Design the lower seat for a coil spring that presses a robot's drive wheel to the floor. It rides on the nose of a swinging plate, while a fixed post runs down through the spring and through your part into the base.

Measure from the spring's axis, with z = 0 at 13 mm below the spring's lower end.
- Plate: upright face at x = 20, covering z from 0 to 17, with two 6.6 mm holes at y ±13, z = 7. It is 12 mm thick, and screws come from its far side.
- Spring: 28 mm outside, 23 inside; 48 N at ride height, 87 N at most.
- Post: 11.9 mm where it passes through. The part tilts 2.5° each way and shifts about 1 mm against it.
- At the end of the rise, a rubber ring of 20 mm on the post lands on the spring's seat with up to 500 N.

Keep within 25 mm of the axis each way. We build 1,000 a year.

A 40 x 40 x 16 mm block of milled 6061-T6 does three jobs: it seats the spring, lets the post through and takes the final stop.

The spring sits in a pocket of 29 mm, 3 mm deep, which keeps it from wandering as the rocker tilts. The hole through the middle is 16 mm. That leaves 2 mm round the post, more than the shift and tilt use up, yet the 20 mm rubber ring still lands on a rim all round: 2 mm wide if centred, and about 1 mm on the narrow side after the shift.

Two blind M6 threads, 15 mm deep, enter the side face. At y ±13 they pass beside the middle hole with 2.7 mm of wall, and at z = 7 they stay 3 mm below the pocket.

The worst load is the stop: the ring's 500 N and the spring's 87 N at 20 mm from the face, held 7 mm above the lower edge, pull 587 x 20/7 = 1.7 kN on two screws. M6 carries that easily.

CAD program (FreeCAD, mm):

```python
"""Spring lug. The spring's seat on the rocker's nose; the post passes through it. The swinging plate lies at +x."""

import FreeCAD as App
import Part
from FreeCAD import Vector

PITCH = {3: 0.5, 4: 0.7, 5: 0.8, 6: 1, 10: 1.5, 16: 1.5}
ARM_TAP = (15, 18)
SPRING_LUG = (40, 40, 16)
SPRING_LUG_HOLE = 16
SPRING_POCKET = (29, 3)
SPRING_LUG_SCREWS = (13, 7)


def bore(d, length, lead_in):
    """What a bore takes away from z = 0 down, with its lead-in."""
    wall = Part.makeCylinder(d / 2, length - lead_in, Vector(0, 0, -length))
    return wall.fuse(Part.makeCone(d / 2, d / 2 + lead_in, lead_in, Vector(0, 0, -lead_in)))


def tapped_hole(size, tapped, drilled):
    """A blind tapped hole from z = 0 down: thread, core hole and drill point."""
    core = size - PITCH[size]
    point = 0.3 * core
    thread = Part.makeCylinder(size / 2, tapped, Vector(0, 0, -tapped))
    core_hole = Part.makeCylinder(core / 2, drilled - tapped, Vector(0, 0, -drilled))
    drill_point = Part.makeCone(0, core / 2, point, Vector(0, 0, -drilled - point))
    return thread.multiFuse([core_hole, drill_point])


LUG_HOLES = [(way * SPRING_LUG_SCREWS[0], SPRING_LUG_SCREWS[1]) for way in (1, -1)]

wide, deep, high = SPRING_LUG
pocket = bore(*SPRING_POCKET, 0.5)
screw_hole = tapped_hole(6, *ARM_TAP)

lug = Part.makeBox(wide, deep, high, Vector(-wide / 2, -deep / 2, 0))
lug = lug.makeFillet(2, [e for e in lug.Edges if e.BoundBox.ZLength > high / 2])
lug = lug.cut(Part.makeCylinder(SPRING_LUG_HOLE / 2, high))
lug = lug.cut(pocket.translated(Vector(0, 0, high)))
for y, z in LUG_HOLES:
    place = App.Placement(Vector(wide / 2, y, z), App.Rotation(Vector(0, 1, 0), 90))
    lug = lug.cut(screw_hole.transformed(place.toMatrix()))

result = lug
Part.show(result)
```
